A carbon propeller is clamped to a drone motor by four M3 cap screws, and their heads must not bite into the laminate. This part lies between the heads and the propeller.
- The propeller's hub is 31 mm across with a 10 mm bore. Take its outer face as the datum.
- The motor's centring pilot, 9.96 mm across, passes through the bore and stands 1.1 mm proud of that face.
- The screws lie at radius 11.5, every 90°; their heads are 5.5 mm across.
- The part turns at 4,300 rpm and must sit centred by itself.
- Propeller torque is up to 3.8 N m; rain.
- 1,000 a year.

One disc under all four heads spreads their pressure over the whole hub, which four loose washers would not. It is 32 mm across, so it covers the 31 mm hub, and 2.5 mm thick.

The pilot stands proud of the propeller, and I use that for centring: a recess of 10.1 mm in the underside fits over it. It is 1.5 mm deep for 1.1 mm of pilot, so the disc presses on the propeller and never on the pilot. That leaves 1 mm of metal on top, which closes the centre.

It is turned from 6061-T6 bar, since all but the screw holes is round, then drilled 3.4 mm in a jig and anodised. The rims are chamfered 0.3 mm so that no edge cuts the laminate.

The model, in build123d:

```python
"""Propeller washer. Its recess centres it on the motor's pilot."""

import math
from build123d import *

PROP_SCREW_R = 11.5
PROP_SCREWS = 4
PROP_SCREW_ANGLE = -10
WASHER_R, WASHER_T = 16, 2.5
WASHER_RECESS_D, WASHER_RECESS_H = 10.1, 1.5
CLEARANCE = {2: 2.2, 2.5: 2.7, 3: 3.4, 4: 4.5}
LEAD_IN = 0.3
UP = (Align.CENTER, Align.CENTER, Align.MIN)


def polar(r, angle, z=0):
    return Vector(r * math.cos(math.radians(angle)), r * math.sin(math.radians(angle)), z)


PROP_SCREW_PLACES = [polar(PROP_SCREW_R, PROP_SCREW_ANGLE + k * 360 / PROP_SCREWS) for k in range(PROP_SCREWS)]

with BuildPart() as washer:
    Cylinder(WASHER_R, WASHER_T, align=UP)
    Hole(WASHER_RECESS_D / 2, WASHER_RECESS_H)
    chamfer([e for e in washer.edges().filter_by(GeomType.CIRCLE) if abs(e.center().Z - WASHER_RECESS_H) > 0.1], LEAD_IN)
    with Locations(*PROP_SCREW_PLACES):
        Hole(CLEARANCE[3] / 2, WASHER_T)

result = washer.part
```
